The tail of a survey aircraft ends in a tube, inside which the two tail servos are plugged in. A removable end piece should close it, smooth the flow and give access to the plugs.

- Datum: nose station on the boom's axis; x aft, z up.
- The tube ends at x 960: 30 mm outside, 28.2 mm inside, with a bevelled mouth.
- The plugs end at x 956, within 6 mm of the axis, and their leads need 5 mm more to turn.
- The tube has a screw hole at x 954, 50° to the right of straight down, clear of a skid underneath.
- The aircraft may end no further aft than x 1,050.
- Loads are only airflow and handling. It sits behind everything else, so each gram needs several more in front for balance.
- Outdoors, damp grass; six a year.

Weight so far aft is costly and the loads are slight, so this is a thin PLA shell. A plainer hollow, no wider than the spigot's bore, would leave a wall of 1.8 to 5 mm behind the tube and a weight of about 9 g printed solid. So the hollow widens behind the spigot and follows the outside with a wall of 1 to 1.1 mm as far as x 978. From there it closes at 45° to end 1 mm short of the tip; on the way the wall grows to 3.2 mm at most. The piece weighs about 5.6 g, which saves about 3.4 g. Outside it is half an ellipse, 29.5 mm long, starting at the tube's 15 mm radius and ending at x 990.

A spigot 12 mm long enters the tube with 0.2 mm of play all round. Its wall is 1 mm, which leaves a clear radius of 12.9 mm for plugs and leads, except at the screw's block, where 7.6 mm remains, still 1.6 mm clear of the plugs. A 45° shoulder leads from the spigot to the outside and meets the bevelled mouth.

One 2.2 mm tapping screw holds the cone. The thin wall could not take its thread, so a block 5.6 mm deep stands inside the spigot, with a 1.7 mm pilot.

It prints standing on the spigot, and the hollow closes toward the tip at about 45°, without support. A 2 mm hole in the tip vents it.

CAD program (CadQuery, mm):

```python
"""Tail cone. Its spigot sits in the hub, and one screw from below keeps it."""

import math

import cadquery as cq

BOND = 0.2
WALL = 0.9  # two beads
FAR = 400  # reach of a cut that goes right through
TAPPING_PILOT = 1.7
HUB_X = (760, 876, 960)
HUB_R = 15
CONE_END_X = 990
HUB_WALL = WALL
CONE_VENT = 2
SPIGOT_L, CONE_SCREW_X, CONE_SCREW_TURN, CONE_SCREW_R = 12, 954, 50, 15.3  # the cone comes off for the servo leads
X = cq.Vector(1, 0, 0)

CONE_SCREW_WAY = cq.Vector(0, math.sin(math.radians(CONE_SCREW_TURN)), -math.cos(math.radians(CONE_SCREW_TURN)))
CONE_SCREW_AT = X * CONE_SCREW_X + CONE_SCREW_WAY * CONE_SCREW_R

start, inner = HUB_X[2] + 0.5, HUB_R - HUB_WALL - BOND
front = start - SPIGOT_L

cone = (
    cq.Workplane("XY")
    .moveTo(CONE_END_X, 0)
    .ellipseArc(CONE_END_X - start, HUB_R, 0, 90)
    .lineTo(start - HUB_R + inner, inner)
    .lineTo(front, inner)
    # The hollow keeps 1 mm from the outside, then closes at 45 degrees, so that it prints unsupported
    .lineTo(front, inner - 1)
    .lineTo(start + 0.5 - HUB_R + inner, inner - 1)
    .lineTo(start + 0.5, HUB_R - 1)
    .lineTo(start + 6.7, 13.6)
    .lineTo(start + 12.3, 12.6)
    .lineTo(CONE_END_X - 12, 11)
    .lineTo(CONE_END_X - 1, 0)
    .close()
    .revolve(360, (0, 0, 0), (1, 0, 0))
)

screw_block = (
    cq.Workplane(cq.Plane(origin=(front, 0, 0), xDir=CONE_SCREW_WAY, normal=X))
    .center(inner - 3.5, 0)
    .rect(5.6, 6)
    .extrude(SPIGOT_L - 2)
)
pilot = (
    cq.Workplane(cq.Plane(origin=CONE_SCREW_AT, xDir=X, normal=CONE_SCREW_WAY * -1))
    .circle(TAPPING_PILOT / 2)
    .extrude(CONE_SCREW_R)
)
vent = cq.Workplane("YZ", origin=(start, 0, 0)).circle(CONE_VENT / 2).extrude(FAR)

result = cone.union(screw_block).cut(pilot).cut(vent)
```
